Rain must not creep under the robot's roof along its two long sides. You are designing the seal for one side.

It rests on a flat line of aluminium tubes, 20 mm wide, which runs from y = -126 to 810 mm. Three upright posts end in this line, level with its top, at y = -126 to -106, 285 to 325 and 790 to 810. They are open tubes with 1.5 mm walls. The roof is a flat sheet above it. Four screws hold the roof down, at y = -60, 240, 380 and 740 on the tubes' middle line. At each, a nut's flange and a washer, both 10 mm across and together 2 mm thick, set the gap between tube and roof.

Cross seals, 18 mm wide, close the ends. They reach to 9 mm from your middle line.

The roof comes off for service, and the seal should then stay on the body. Temperatures follow the weather. Each robot needs two, so 80 a year.

The gap is fixed at 2 mm by metal, so the seal only has to be thicker and soft. I take 3 mm self-adhesive EPDM foam, which is squeezed by a third. Its cells must be closed, or it would soak up the rain. The screws tighten on the washers, and can't crush it.

The strip is 18 mm wide, 1 mm in from each edge of the tubes, so none shows. Its sides lie 9 mm from the middle line, exactly where the cross seals end. At 936 mm it runs the full length in one piece, with no joint for water to find.

Over the three open posts the strip alone doesn't seal reliably. Their mouths are 17 mm wide, so it bears on only 0.5 mm of wall at each side and can sag between. So I ask the posts' designer to close each mouth with a 1.5 mm aluminium plate, welded in all round and ground flush: two of 16.8 x 16.8 mm and one of 16.8 x 36.8 mm, which leaves 0.1 mm at each side to drop them in. The strip is laid once they are in, and then bears on its full 18 mm there too.

Four 10.5 mm holes clear the 10 mm washers and leave 3.75 mm of foam on either side. The adhesive faces the tubes, so the strip stays when the roof is lifted. It is laser cut from sheet, which needs no cutting die for 80 a year.

The model, in build123d:

```python
"""Roof gasket."""

from build123d import *

Z = Vector(0, 0, 1)
SIDES = (-1, 1)  # left, right
CAGE = 20
CAGE_X = 190
POST_X = CAGE_X - CAGE / 2
REAR_Y = -116
FRONT_Y = 800
REAR_FLOOR_RIVETS_Y = (-60, 90, 240)
FRONT_FLOOR_RIVETS_Y = (380, 560, 740)
GASKET = 3


def place(point, z=Z, x=None):
    """A place with its z axis along z."""
    return Plane(origin=point, z_dir=z, x_dir=x).location


def drill(points, normal, d, depth=None):
    """Holes in the part being built: right through, or depth deep."""
    with Locations(*[place(p, normal) for p in points]):
        Hole(d / 2, depth)


def block(xs, ys, zs, mode=Mode.ADD):
    """A box between two values on each axis, in the part being built."""
    with Locations(tuple(sum(v) / 2 for v in (xs, ys, zs))):
        Box(*(abs(b - a) for a, b in (xs, ys, zs)), mode=mode)


ROOF_SCREWS = [(s * POST_X, y) for s in SIDES for y in (*REAR_FLOOR_RIVETS_Y[::2], *FRONT_FLOOR_RIVETS_Y[::2])]

with BuildPart() as gasket:
    block((1 - CAGE / 2, CAGE / 2 - 1), (REAR_Y - CAGE / 2, FRONT_Y + CAGE / 2), (0, GASKET))
    drill([(0, y, 0) for x, y in ROOF_SCREWS if x > 0], Z, 10.5)

result = gasket.part
```
